The electrics of a coal-mine loader sit in a steel box that must contain a gas explosion of 0.8 MPa without letting flame out, and we need its removable cover, 40 a year. The box's ground flange has an opening 226 mm square and eight M12 threads, at the corners and mid-sides of a 290 mm square about the same centre. Flame has to be cooled in the joint: at least 13 mm of metal contact on any way out, with a gap under 0.2 mm, in damp and dusty air.

The joint decides the outline. A 330 mm square leaves 13.25 mm of contact outside each 13.5 mm bolt hole, and 25 mm between the holes and the opening. The corners are rounded to 20 mm about the corner bolts, which keeps the same 13.25 mm there.

An explosion lifts the lid with 0.8 MPa × 226² = 41 kN, about 5 kN a bolt. Taken as freely supported on the bolt lines, the plate sees 0.287 × 0.8 × 290² / 19² = 54 MPa. The 19 mm is there for stiffness, so that the joint stays closed between bolts; the gap under pressure is to be tested.

It is laser-cut from S355, drilled, and ground flat on the joint face, since a cut plate isn't flat enough for a 0.2 mm gap. There is no gasket groove to shorten the flame path. Bare S355 rusts in damp air, and rust or grit would hold the joint open. Paint would break the metal contact, so the ground face is kept free of it; instead, each time the lid goes on, both faces are wiped clean and thinly coated with non-setting grease.

The model, in CadQuery:

```python
"""Box lid."""

import cadquery as cq

BOX_LID = 19
BOX_BOLTS = [(x, y) for x in (-145, 0, 145) for y in (-145, 0, 145) if x or y]
CLEAR = {8: 9, 10: 11, 12: 13.5, 16: 17.5, 20: 22, 24: 26}

BOX_RIM = 165

result = (
    cq.Workplane("XY")
    .box(2 * BOX_RIM, 2 * BOX_RIM, BOX_LID, centered=(True, True, False))
    .edges("|Z")
    .fillet(20)
    .cut(cq.Workplane("XY").pushPoints(BOX_BOLTS).circle(CLEAR[12] / 2).extrude(BOX_LID))
)
```
